We need a carrier for the battery of a small tracked robot. The pack is 67 mm long, 94 mm wide and 36 mm high and weighs 0.44 kg. Its middle is at x = 48 (x forward, heights from the floor).

Two hook-and-loop strips, 2 mm thick, lie under the pack, and a 20 x 1.5 mm strap goes round pack and carrier. The pack must stay put however the robot is carried, yet lift out toward the rear.

The hull walls are 138 mm apart inside. M3 screws come through them 37.5 mm up, at x = 22 and 65.5. Ahead lies another hull plate: from x = 73 forward its top is at 29 mm, and its flanges stand against the walls up to 40.5 mm. Keep the pack low, with nothing under 25 mm. Build 1,000 a year, for dry indoor use.

The pack weighs only 4.3 N, so holding it in place matters more than strength. A laser-cut plate of 2 mm 5052 with four bends does this without tooling of its own.

The underside is at 30 mm, as low as the plate ahead allows with a 1 mm gap. Lips 10 mm high stand 68 mm apart inside, which leaves the pack 0.5 mm at each end. With the strips under it, the pack rises 6 mm to clear the rear lip.

Two slots, 24.4 x 3.4 mm, lie just at the pack's sides, so the strap pulls straight down.

The side flanges are 13.5 mm high and have 4.2 mm holes for clinch nuts, 7.5 mm above the underside, clear of the bend. They end at x = 71.5, 1.5 mm short of the next plate's flanges. The front corners are cut off at a slant toward the 70 mm wide lip.

The part in OpenSCAD (millimetres):

```openscad
// Battery tray. x runs across the hull to the right, y forward (the brief's x), z up from the tray's underside, which lies 30 mm above the floor.

$fn = 96;

SIDES = [1, -1];
CLINCH_HOLE = 4.2;
SHEET = 2;
BEND_R = 2;
FOLD = SHEET + BEND_R;
HULL_Y = 71;  // outer face of a side plate
INNER_Y = HULL_Y - SHEET;
WEB_Y = INNER_Y - FOLD;  // half width of a cross plate's flat
CROSS_FLANGE = 13.5;
FLANGE_HOLE = 7.5;  // from a cross plate's outer face, clear of the bend
FLANGE_CORNER = 2;
SLOT = 3.4;
TRAY_REAR = 16;
TRAY_FRONT = 80;
TRAY_SIDE_END = 71.5;  // its side flanges end behind those of the hull plate ahead
TRAY_SCREWS = [22, 65.5];
TRAY_LIP = 10;  // before and behind the pack
TRAY_LIP_W = 70;
BATTERY = [67, 94, 36];
BATTERY_X = (TRAY_REAR + TRAY_FRONT) / 2;
STRAP_W = 20;
STRAP_T = 1.5;
eps = 0.01;


// A bend of 90 degrees and its flange. The origin is where the bend starts on the outer face; x runs outward, z is the way it folds.
module flange(length, high) {
    intersection() {
        rotate([90, 0, 0])
            linear_extrude(length + 2 * eps, center = true) {
                intersection() {
                    translate([0, FOLD])
                        difference() {
                            circle(FOLD);
                            circle(BEND_R);
                        }
                    square(FOLD);
                }
                translate([BEND_R, FOLD])
                    square([SHEET, high - FOLD]);
                // overlap with the web
                translate([-eps, 0])
                    square([2 * eps, SHEET]);
            }

        // outline with rounded free corners
        rotate([90, 0, 90])
            translate([0, 0, -1])
                linear_extrude(FOLD + 2)
                    hull() {
                        translate([-length / 2, -1])
                            square([length, 1]);
                        for (s = SIDES)
                            translate([s * (length / 2 - FLANGE_CORNER), high - FLANGE_CORNER])
                                circle(FLANGE_CORNER);
                    }
    }
}


// A web with a flange for two clinch nuts at each side.
module cross_plate(low, high, screws) {
    difference() {
        union() {
            linear_extrude(SHEET)
                children();
            for (s = SIDES)
                translate([s * WEB_Y, (low + high) / 2, 0])
                    rotate([0, 0, 90 - 90 * s])
                        flange(high - low, CROSS_FLANGE);
        }
        for (along = screws)
            translate([0, along, FLANGE_HOLE])
                rotate([0, 90, 0])
                    cylinder(d = CLINCH_HOLE, h = 2 * HULL_Y, center = true);
    }
}


module tray_sketch() {
    difference() {
        polygon([
            [WEB_Y, TRAY_REAR],
            [WEB_Y, TRAY_SIDE_END],
            [TRAY_LIP_W / 2, TRAY_FRONT],
            [-TRAY_LIP_W / 2, TRAY_FRONT],
            [-WEB_Y, TRAY_SIDE_END],
            [-WEB_Y, TRAY_REAR]
        ]);
        for (s = SIDES)
            translate([s * (BATTERY[1] + STRAP_T) / 2, BATTERY_X])
                hull()  // for the strap
                    for (e = [-1, 1])
                        translate([0, e * (STRAP_W + 1) / 2])
                            circle(d = SLOT);
    }
}


module tray() {
    cross_plate(TRAY_REAR, TRAY_SIDE_END, TRAY_SCREWS)
        tray_sketch();
    for (lip = [[TRAY_REAR, -1], [TRAY_FRONT, 1]])
        translate([0, lip[0], 0])
            rotate([0, 0, 90 * lip[1]])
                flange(TRAY_LIP_W, TRAY_LIP);
}

tray();
```
